- A rounded upright closes each front corner of a foamed ice bin, between its side and front skins.
- Datum: the vertical axis of the corner's curve, 22 mm inside both outer faces; heights from the bin's underside.
- Both skins are 0.8 mm stainless, with inner faces 21.2 mm from the axis. The side skin ends level with the axis. The front skin ends 14 mm past it, toward the bin's middle.
- The floor pan's upturned rims begin 33 mm past the axis, in the same layer as this part. The pan's flat has a 17 mm corner radius.
- The door frame's sill lies at 580 mm.
- Foam is poured behind it, with the outside held in a jig. Later it meets wash water, trolleys and hands.
- Two per machine: 3,000 a year.

This corner is touched and washed, so it should match the skins in metal and gauge: 0.8 mm stainless 304, a laser-cut strip rolled to one large radius. No drawn corner or special tool is needed.

The strip goes behind both skins. Its outside radius of 21.2 mm makes its straight legs lie flat on their inner faces. The curve therefore sits one sheet thickness back from the skins, and their edges form two plain vertical seams.

Each leg runs 30 mm past the axis. That gives 30 mm of overlap behind the side skin and 16 mm behind the front one, enough for bonding tape, so no screw shows. It also stops 3 mm short of the floor pan's rims.

The trim runs from 1.6 mm above the underside up to the sill at 580 mm, where the door frame takes over the corner.

The model, in OpenSCAD:

```openscad
// Corner trim.

$fn = 96;

SKIN = 0.8;
SILL = 580;
TRIM_R = 22;
TRIM_LEG = 30;

// Points on an arc about the origin, from angle a to angle b.
function arc(r, a, b) =
    let (n = ceil($fn * abs(b - a) / 360))
    [for (i = [0:n]) let (t = a + (b - a) * i / n) [r * cos(t), r * sin(t)]];

// About the axis of its curve; its legs lie behind the skins.
module corner_trim() {
    r = TRIM_R - SKIN;
    inner = r - SKIN;
    translate([0, 0, 2 * SKIN])
        linear_extrude(height = SILL - 2 * SKIN)
            polygon(concat(
                [[-r, TRIM_LEG]],
                arc(r, 180, 270),
                [[TRIM_LEG, -r], [TRIM_LEG, -inner]],
                arc(inner, 270, 180),
                [[-inner, TRIM_LEG]]
            ));
}

corner_trim();
```
